A small service panel on a robot's elbow carries an air port and a socket. The joint behind it has to be sealed to IP54.

- Panel: powder-coated steel, 106 × 66 × 3 mm, corners 8 mm.
- Housing: milled aluminium face, larger than the panel all round, with an 80 × 46 mm window in its middle, corners 10 mm.
- Four M4 screws on a 92 × 52 mm rectangle hold the panel. Nothing but the seal limits how far they pull it in.
- Leads and an air tube pass through the window and must not be narrowed.
- Oily dust, spatter outside, light grease inside.
- The fitter opens the panel to reach a motor's plugs, so the seal should come off whole and go back.

400 a year.

One face is milled, but the other is coated sheet held only at its corners, so the seal has to follow a little unevenness. I chose 1.5 mm soft closed-cell NBR sponge, squeezed to 0.8 mm. It resists the oil and grease and, unlike liquid sealant, comes off whole.

Solid NBR, 1 mm thick and squeezed by 20%, would press with at least 1 MPa over 3,300 mm², about 0.8 kN for each M4 screw; so thin a strip can't spread freely, and takes several times that. The panel can't pass it on. Along the two long sides even 1 MPa makes 20 N/mm, which bows 3 mm steel by 0.6 mm over the 92 mm between screws, three times the squeeze. Such a seal is pinched at the corners and all but loose midway, so it can't be relied on for IP54.

The sponge presses with only about 0.1 MPa, so the panel bows by less than 0.1 mm, against a squeeze of 0.7 mm. Sponge alone wouldn't stop the screws, so an M4 washer, 9 mm across and 0.8 mm thick, is pressed into each screw hole. The washers stop the panel at 0.8 mm and come off with the seal.

The outline is the panel's, so no edge shows, and the opening equals the window, so the leads keep all their room. That leaves a strip 10 to 13 mm wide. The screw holes, 8.5 mm wide to grip the washers, sit in the corners, about 6 mm from the opening and 2.3 mm from the outer edge. The shape is cut from sheet by a plotter's knife, with no die. A laser won't do, since such sponge often holds PVC, which gives off acid fumes under it.

The model, in CadQuery, shows the sponge at its free thickness, without the washers:

```python
"""User gasket, flat on z = 0. x and y are measured from the elbow's axis, so the panel's middle lies at (34, 179)."""

import cadquery as cq

SPONGE_T = 1.5  # free thickness of the closed-cell NBR; the washers stop the panel at 0.8
WASHER_HOLE = 8.5  # grips an M4 washer, 9 across and 0.8 thick
USER_PLATE_AT = (34, 179)
USER_PLATE = (106, 66)


def oblong(w, h, r, at=(0, 0)):
    return cq.Workplane("XY", origin=(*at, 0)).rect(w, h).extrude(SPONGE_T).edges("|Z").fillet(r)


USER_WINDOW = oblong(USER_PLATE[0] - 26, USER_PLATE[1] - 20, 10, USER_PLATE_AT)

result = (
    oblong(*USER_PLATE, 8, USER_PLATE_AT)
    .rarray(USER_PLATE[0] - 14, USER_PLATE[1] - 14, 2, 2)
    .circle(WASHER_HOLE / 2)
    .cutBlind(SPONGE_T)
    .cut(USER_WINDOW)
)
```
